- Turns the balls of a linear guide back at one end of its runner and carries the end seal.
- Datum: runner's end face and screw axis. The face is 60 mm wide, from −21 to +18 mm.
- Balls of 6.35 mm leave the rail's tracks at (±30.5, −12) mm and enter bores at (±18.5, −12). A half spool, 4.3 mm radius and 9 mm long, forms the inside of each turn.
- Runner: M3 threads at (±8.5, −17), (±26.2, +14.2), (±15, +12.5); a 3 mm hole and a 4 × 3 mm slot at (∓24.5, −5).
- A 15 mm screw passes through.
- Outside: 1 mm rubber, to be squeezed by a fifth under a steel plate. On each side a 1 mm retaining wire runs along the rail's track at (±34.4, −12) and cranks in to leave through the plate at (±28, −12).
- Buffers, 14 mm, strike the plate at (±25, +3), stopping 42 kg at 500 mm/s.
- Thickness costs stroke. 1,200 a year.

The ball's turn sets the depth: 6 mm radius, 3.4 for half the passage and 1.6 of wall make 11 mm, so the cap is 11.5.

Both half-ring ways open fully toward the runner. With the inner spools as separate pieces, a simple two-part mould forms them without slides. Acetal runs quietly against steel balls. Tongues reach into the rail's tracks and lift the balls out; a 30° bevel blunts their lips to a land of about 0.5 mm, where they would else end in a thin edge.

The rest is a 1.6 mm shell with 1° of draft. Three ribs at 5 mm pitch stand behind the buffers, where the blow arrives. Four bosses take the long screws and end in collars 0.8 mm proud: the plate seats on them, and the 1 mm rubber is squeezed by exactly a fifth.

Two tapered pegs locate the cap. One fits the round hole, while the other has room in the slot for shrinkage and heat. Grooves hold the cranks of the retaining wires.

The part in CadQuery (millimetres):

```python
"""Return cap. Leads the balls from the tracks into the return bores. Origin on the screw's axis, at the block."""

import math
import cadquery as cq

CLEAR = {3: 3.4, 4: 4.5, 6: 6.6}
EDGE = 0.5
AXIS_Z = 32
TRACK_X, TRACK_Z = 30.5, 20
TURN_R, RETURN_D = 6, 6.8
TURN_X = TRACK_X - TURN_R
TURN_Y = TRACK_Z - AXIS_Z
WIRE_D = 1
WIRE_X = 34.4
WIRE_BEND_R = 1.5
WIRE_TIP_X = 28
WIRE_SINK = 0.55
BLOCK_W = 60
BLOCK_Z0 = 11
BLOCK_Z1 = 50
SCREW_HOLE_D = 18
RETURN_T, RETURN_WALL, RETURN_R, DRAFT = 11.5, 1.6, 2.5, 1
RIB_PITCH, RIB_N = 5, 3
GUIDE_R, GUIDE_L, GUIDE_PLAY = 4.3, 9, 0.05
GATE_POCKET_R, GATE_POCKET = 1.3, 0.6  # room for the guide's gate vestige at both ends of its seat, so that it fits either way round
PUSH_FIT = 0.06  # of the pegs at their root, the guides at their ends, and the retainers in their grooves
TONGUE_R, TONGUE_LIP, LIP_ANGLE = 3, 5.7, 30  # the bevel leaves a land of 0.5 round the tongue's lip
INLET_R, INLET_DRAFT = 3.8, 5  # the balls' opening under each tongue; the mould's halves shut on each other at this angle
PEG_D = 3
PEG_L = 2.5
PEG_Z = 27
RETURN_BOLTS = [(s * x, z - AXIS_Z) for s in (-1, 1) for x, z in ((8.5, 15), (26.2, 46.2))]
TRAY_BOLT_X, TRAY_BOLT_Z = 15, 44.5  # the cap's own screws, under the wiper
RETURN_BOSS_D = 7
RETURN_HOLE_D = CLEAR[3]
COLLAR_D, COLLAR_H = 5.8, 0.8  # the plate seats on these, and squeezes the wiper by a fifth
BUFFER_Z = 35


def pair(x, y=0):
    return [(-x, y), (x, y)]


PEGS = pair(TURN_X, PEG_Z - AXIS_Z)
TRAY_BOLTS = pair(TRAY_BOLT_X, TRAY_BOLT_Z - AXIS_Z)


def rounded(width, height, radius):
    return cq.Sketch().rect(width, height).vertices().fillet(radius)


def cones(spots, r_low, r_high, height, z=0):
    """Upright cones that stand at the height z."""
    cone = cq.Solid.makeCone(r_low, r_high, height)
    return cq.Workplane(origin=(0, 0, z)).pushPoints(spots).eachpoint(lambda loc: cone.moved(loc), True)


def half_drum(radius, length):
    """Section of a half drum with drafted ends, to be revolved about the sketch's y."""
    lean = radius * math.tan(math.radians(3 * DRAFT))
    return [
        (0, -length / 2),
        (radius, lean - length / 2),
        (radius, length / 2 - lean),
        (0, length / 2),
        (0, -length / 2),
    ]


def half_turn(section):
    """Revolve a section about the line about which the balls turn back, in the return cap."""
    return (
        cq.Workplane(origin=(TURN_X, TURN_Y, 0))
        .placeSketch(section)
        .revolve(180, (0, 0, 0), (0, -1, 0))
    )


def return_ways():
    """The two half rings in which the balls turn, with their inlets, the seats of their guides and the bevels of the tongues."""
    tilt = math.radians(LIP_ANGLE)
    lip = cq.Plane(
        origin=(TRACK_X, TURN_Y, TONGUE_LIP),
        xDir=(math.cos(tilt), 0, -math.sin(tilt)),
        normal=(math.sin(tilt), 0, math.cos(tilt)),
    )
    inlet = cones(
        [(TRACK_X, TURN_Y)], INLET_R, INLET_R - RETURN_T * math.tan(math.radians(INLET_DRAFT)), RETURN_T
    ).cut(cq.Workplane(lip).rect(40, 40).extrude(20))
    section = (
        cq.Sketch()
        .polygon(half_drum(GUIDE_R + GUIDE_PLAY, GUIDE_L - PUSH_FIT))
        .polygon(half_drum(GATE_POCKET_R, GUIDE_L + 2 * GATE_POCKET))
        .polygon(half_drum(TURN_R, RETURN_D + 2 * TURN_R * math.tan(math.radians(3 * DRAFT))))
        .push([(TURN_R, 0)])
        .circle(RETURN_D / 2)
        .reset()
        .clean()
    )
    return inlet.union(half_turn(section)).mirror("YZ", union=True)


def return_hoods():
    """The hoods over the ways, with the tongues."""
    lean = RETURN_T * math.tan(math.radians(DRAFT))
    section = (
        cq.Sketch()
        .polygon(half_drum(TURN_R + RETURN_D / 2 + RETURN_WALL, GUIDE_L + 2))
        .polygon(half_drum(GATE_POCKET_R + RETURN_WALL, GUIDE_L + 2 * RETURN_WALL))
        .clean()
    )
    beyond = (
        cq.Workplane("YZ", origin=(BLOCK_W / 2 - RETURN_WALL / 2, TURN_Y, 0))
        .rect(40, 40)
        .extrude(20)
    )
    # tongue that lifts the balls out of the rail's track, 3.8 thick at its root
    tongue = cones([(TRACK_X, TURN_Y)], TONGUE_R, TONGUE_R - lean, RETURN_T)
    return half_turn(section).cut(beyond).union(tongue).mirror("YZ", union=True)


def retainer_grooves():
    """Grooves for the retainers."""
    plane = cq.Workplane("XZ", origin=(0, TURN_Y, 0))
    inside = plane.placeSketch(
        rounded(2 * WIRE_X - WIRE_D, 2 * (RETURN_T - WIRE_SINK) - WIRE_D, WIRE_BEND_R - WIRE_D / 2)
    ).extrude(WIRE_D, both=True)
    return (
        cq.Workplane("XZ", origin=(0, TURN_Y, 0))
        .pushPoints(pair((WIRE_TIP_X + WIRE_X) / 2, RETURN_T))
        .rect(WIRE_X - WIRE_TIP_X + 2 * WIRE_D, 2 * (WIRE_SINK + WIRE_BEND_R))
        .extrude((WIRE_D - PUSH_FIT) / 2, both=True)
        .cut(inside)
    )


def return_tray():
    """The return cap's body: floor, rim, ribs, bosses, hoods and tongues, all with draft."""
    middle, high = (BLOCK_Z0 + BLOCK_Z1) / 2 - AXIS_Z, BLOCK_Z1 - BLOCK_Z0
    lean = RETURN_T * math.tan(math.radians(DRAFT))
    pocket = (
        cq.Workplane(origin=(0, middle, RETURN_T))
        .placeSketch(rounded(BLOCK_W - 2 * RETURN_WALL, high - 2 * RETURN_WALL, RETURN_R - 1))
        .extrude(RETURN_WALL - RETURN_T, taper=DRAFT)
    )
    ribs = (  # ribs behind the buffers
        cq.Workplane(origin=(0, BUFFER_Z - AXIS_Z, 0))
        .rarray(1, RIB_PITCH, 1, RIB_N)
        .rect(BLOCK_W - RETURN_WALL, RETURN_WALL)
        .extrude(RETURN_T, taper=DRAFT)
    )
    collars = cq.Workplane().pushPoints(RETURN_BOLTS).circle(COLLAR_D / 2).extrude(RETURN_T + COLLAR_H)
    cap = (
        cq.Workplane(origin=(0, middle, 0))
        .placeSketch(rounded(BLOCK_W, high, RETURN_R))
        .extrude(RETURN_T, taper=DRAFT)
        .cut(pocket)
        .union(ribs)
        .union(cones([(0, 0)], SCREW_HOLE_D / 2 + RETURN_WALL + lean, SCREW_HOLE_D / 2 + RETURN_WALL, RETURN_T))
        .union(cones(RETURN_BOLTS, RETURN_BOSS_D / 2, RETURN_BOSS_D / 2 - lean, RETURN_T))
        .union(collars)
        .union(return_hoods())
        .cut(retainer_grooves())
        .union(cones(PEGS, PEG_D / 2 - 2 * PUSH_FIT, (PEG_D + PUSH_FIT) / 2, PEG_L, z=-PEG_L))
    )
    cap = cap.edges("<Z").chamfer(EDGE)
    return (
        cap.cut(cq.Workplane().pushPoints(TRAY_BOLTS).circle(CLEAR[3] / 2).extrude(RETURN_WALL))
        .cut(cones([(0, 0)], SCREW_HOLE_D / 2, SCREW_HOLE_D / 2 + lean, RETURN_T))
        .cut(cones(RETURN_BOLTS, RETURN_HOLE_D / 2, RETURN_HOLE_D / 2 + lean, RETURN_T + COLLAR_H))
    )


result = return_tray().cut(return_ways())
```
